A propeller in the belly of a toy submarine sucks water in from below. We want a guard over the inlet that keeps fingers and gravel out, costs little flow, and comes off with a fingernail for cleaning. Use the duct's axis as centre and measure z upward in mm from 1.8 below the hull's floor.

The floor's flat underside is at z 1.8 and measures 23 x 22. The duct is 16.6 across inside at the floor. Its wall, 18.6 across outside at the floor and 18.4 at the top, ends in a free rim at z 8.5. Outside that wall the floor has four slots, 4.8 wide and out to radius 11.1, at 45° to the boat's centreline. The propeller is 15 across; its blades come down to z 1.5 and its hub, 3.2 across, to z 0.9. Fresh water; 100,000 a year.

Flow comes first, so the inlet is crossed only by four spokes 1 mm wide and a small ring. Of the 216 mm² opening about 179 stay free, or 83 %. Grains under 5 mm still pass. The spokes are 1.1 mm deep and end 0.4 mm under the blades. The ring is open in the middle, 4.4 mm across, so the hub can dip into it.

The frame is a 22 mm square, 1.8 mm deep, which keeps the hooks' roots stiff. Four hooks, 4 mm wide and 1 mm thick, go up through the slots and catch the duct's rim with 0.5 mm barbs. They are long enough to bend without harm: over 6.7 mm the strain is 1.5 x 1 x 0.5 / 6.7² = 1.7 %, which ABS bears for occasional cleaning. The barbs' backs slope, so a pull of some 12 N on one edge takes the grille off. A plain frame would give a nail no hold: it lies flat on the floor and nowhere stands out beyond it. So one side has a notch in the middle of its upper edge, 8 mm long, 0.8 mm high and 1.5 mm deep. It leaves 1.1 mm of wall to the opening, and it opens upward, so the mould forms it without a slide. The grille fits four ways round; the notch belongs to port or starboard, where the floor ends flush with the frame and the belly slopes away from the nail.

Four notches in the plate let the mould's steel reach the barbs from below, so no slide is needed. The duct's rim covers them.

The part in build123d (millimetres):

```python
"""Dive grille. Four hooks pass through the floor outside the duct and catch its rim, 2 N each. Their backs stand at 55 degrees to the pull: a nail in the notch of one edge takes it off with some 12 N."""

import math
from build123d import *

AXIS_Z = 33.5
SHUT_OFF = 3.5  # degrees from the pull, of the edges along which a mould's halves shut on each other
UP = (Align.CENTER, Align.CENTER, Align.MIN)
DIVE_FLOOR = (11, -31.7)
DUCT_R, DUCT_WALL, DUCT_TOP = 8.2, 1, -25
GRILLE_BAR, GRILLE_BAR_DEPTH, GRILLE_HUB_R = 1, 1.1, 3.2
GRILLE_HOOKS, GRILLE_BARB, GRILLE_BACK = (45, 135), 0.5, 55  # the hooks stand in pairs at these angles
HOOK_WIDTH, HOOK_THICKNESS = 4, 1  # of the hooks, halfway along their taper
NAIL_NOTCH = (8, 1.5, 0.8)  # length, depth and height


def outline(points, plane=Plane.XY):
    with BuildSketch(plane) as sketch:
        Polygon(*points, align=None)
    return sketch.sketch


def plan(x0, x1, half, z, corner=0, y=0, plane=Plane.XY):
    """A rectangle at height z; with corner = half, an oval."""
    with BuildSketch(plane.offset(z)) as sketch:
        with Locations(((x0 + x1) / 2, y)):
            if corner >= half:
                SlotOverall(x1 - x0, 2 * half)
            elif corner:
                RectangleRounded(x1 - x0, 2 * half, corner)
            else:
                Rectangle(x1 - x0, 2 * half)
    return sketch.sketch


def lean(height):
    """How far a shut-off steps aside over that height."""
    return height * math.tan(math.radians(SHUT_OFF))


def grille_hooks(profile, root, tip):
    """Four strips of a ring about the duct's axis, whose width goes from root to tip (half width, z)."""
    with BuildPart(mode=Mode.PRIVATE) as strips:
        for angle in GRILLE_HOOKS:
            loft([plan(-2 * DUCT_R, 2 * DUCT_R, half, z, plane=Plane(Rotation(0, 0, angle))) for half, z in (root, tip)], ruled=True)
    with BuildPart() as hooks:
        revolve(outline(profile, Plane.XZ), Axis.Z)
        add(strips.part, mode=Mode.INTERSECT)
    return hooks.part


def grille_flank(z):
    """Half the width of a hook and of its notch at that height, and the height: the mould's halves shut on each other along their flanks."""
    return HOOK_WIDTH / 2 + lean(DUCT_TOP + AXIS_Z - 3 - z), z


def grille_notches(top):
    """The mould reaches the barbs through these notches, which the duct's rim covers"""
    inner, front = DUCT_R + DUCT_WALL + 0.12, DUCT_R - 1.1
    return grille_hooks([(front, 0), (inner + 0.1, 0), (inner, top), (front + lean(top), top)], grille_flank(0), grille_flank(top))


top, edge, duct = DIVE_FLOOR[1] + AXIS_Z, DUCT_TOP + AXIS_Z + 0.02, DUCT_R + DUCT_WALL
inner, outer, crest, rise = duct + 0.12, duct + 0.12 + HOOK_THICKNESS, duct - GRILLE_BARB, 1 / math.tan(math.radians(GRILLE_BACK))
hook = [(inner + 0.06, top), (outer + 0.15, top), (outer, edge + 2), (inner + 0.2, edge + 2), (crest, edge + 0.65), (crest, edge + rise * GRILLE_BARB), (inner, edge - rise * (inner - duct))]
half = DIVE_FLOOR[0]
with BuildPart() as grille:
    loft([plan(less - half, half - less, half - less, z, 2.5 - less) for less, z in ((0.7, 0), (0, 0.5), (0.02, top))], ruled=True)
    with BuildSketch():
        Circle(DUCT_R + 0.1)
        Circle(GRILLE_HUB_R, mode=Mode.SUBTRACT)
        with PolarLocations(0, 2, angular_range=180):
            Rectangle(3 * DUCT_R, GRILLE_BAR, mode=Mode.SUBTRACT)
        Circle(GRILLE_HUB_R - GRILLE_BAR)
    extrude(amount=top, mode=Mode.SUBTRACT)
    with Locations((0, 0, GRILLE_BAR_DEPTH)):  # room for the blades, in a frame that is deep enough to keep the hooks stiff
        Cone(DUCT_R + 0.15, DUCT_R + 0.2, top - GRILLE_BAR_DEPTH, align=UP, mode=Mode.SUBTRACT)
    length, depth, height = NAIL_NOTCH  # in the side that faces port or starboard; it widens upward for the mould
    loft([plan(-length / 2 - more, length / 2 + more, depth + more, z, y=-half) for more, z in ((0, top - height), (0.1, top + 1))], ruled=True, mode=Mode.SUBTRACT)
    add(grille_notches(edge), mode=Mode.SUBTRACT)
    add(grille_hooks(hook, grille_flank(top), grille_flank(edge + 2)))

result = grille.part
```
